The laser head ends well above the seam. A tube has to bring the nozzle down to the work and lead beam and shielding gas inside it.

Measure downward from the head's end face. The head has an M22x1.5 socket, 28 mm deep. A lock ring, 27 mm long, sits below the face on the same thread. The nozzle's holder screws in from below: M16x1, 18 mm long with its relief, and a Ø22 shoulder that must stand at 203 mm. The nozzle ends at 249 mm. This is the highest setting; setters lower the tube by up to 3 mm to find the focus, then lock it.

The beam with its wobble is Ø12 mm at the top and narrows downward. The tube works between clamps 30 mm apart. A collision may put 50 N sideways on the nozzle's end. Reflected heat and spatter; 300 a year.

Beam and gas need a straight bore, and the clamps allow less than 30 mm outside. A tube of 24 mm with a 15 mm bore does both, and clears the beam by 1.5 mm at its widest.

Drawn 6061 tube is turned and threaded at both ends, then anodised. It is light at the end of the head and carries heat away.

The upper thread, M22x1.5, is 49 mm long. At the highest setting 22 mm are in the socket and 27 mm carry the ring. The Ø24 shoulder follows 4 mm further down. Lowered by 3 mm, the tube still has 19 mm engaged.

The lower end is tapped M16x1, 21 mm deep, so the holder's shoulder seats before its thread bottoms.

The weakest place is the thread's root at the head's face. At the lowest setting, 50 x 252 = 12,600 N mm on 558 mm³ gives 23 MPa.

The model, in build123d:

```python
"""Nozzle tube. z points up, and the head's end face lies at z = -265, with the tube at its highest setting."""

from typing import NamedTuple
from build123d import *

LEAD_IN = 0.5  # chamfer on bores, spigots and shaft ends


def spun(profile):
    """A profile of (diameter, z) revolved about z."""
    return Solid.revolve(Face(Wire.make_polygon([(d / 2, 0, z) for d, z in profile])), 360, Axis.Z)


def steps(start, *rounds):
    """The profile of a row of (diameter, end) steps along z."""
    levels = [start, *(z for _, z in rounds)]
    return [p for (d, z), before in zip(rounds, levels) for p in ((d, before), (d, z))]


def chamfered(profile, size=LEAD_IN):
    """A closed anticlockwise profile with its square outside corners broken."""
    out = []
    for a, b, c in zip([profile[-1], *profile], profile, [*profile[1:], profile[0]]):
        come, go = Vector((b[0] - a[0]) / 2, b[1] - a[1]), Vector((c[0] - b[0]) / 2, c[1] - b[1])
        if b[0] and come.normalized().cross(go.normalized()).Z > 0.999 and min(come.length, go.length) > 2.4 * size:
            out += [(b[0] + 2 * way.X * size, b[1] + way.Y * size) for way in (-come.normalized(), go.normalized())]
        else:
            out.append(b)
    return out


class Round(NamedTuple):
    """A turned body: its outside and its bore, both as (diameter, z) with z rising."""
    outside: list
    bore: list = ()
    edge: float = LEAD_IN

    def profile(self):
        return chamfered([*self.outside, *(self.bore or [(0, self.outside[0][1]), (0, self.outside[-1][1])])[::-1]], self.edge)

    def solid(self):
        return spun(self.profile())


def machine(*cuts):
    """Takes flats, seats and holes out of the part that is being built."""
    for cut in cuts:
        add(cut.solids(), mode=Mode.SUBTRACT, clean=False)


TUBE_THREAD = (22, 1.5, -243, -292)
HOLDER_THREAD = (16, 1, -450, -466)
TUBE_D = 24
TUBE_BORE = 15
TUBE_SHOULDER = -296
TUBE_END = -468
TUBE_TAPPED = HOLDER_THREAD[2] + 3
NOZZLE_TUBE = Round(steps(TUBE_END, (TUBE_D, TUBE_SHOULDER), (TUBE_THREAD[0], TUBE_THREAD[2])), steps(TUBE_END, (HOLDER_THREAD[0], TUBE_TAPPED), (TUBE_BORE, TUBE_THREAD[2])))
body = NOZZLE_TUBE
holes = ()

with BuildPart() as part:
    with BuildSketch(Plane.XZ):
        Polygon(*[(d / 2, z) for d, z in body.profile()], align=None)
    revolve(axis=Axis.Z)
    machine(*holes)

result = part.part
```
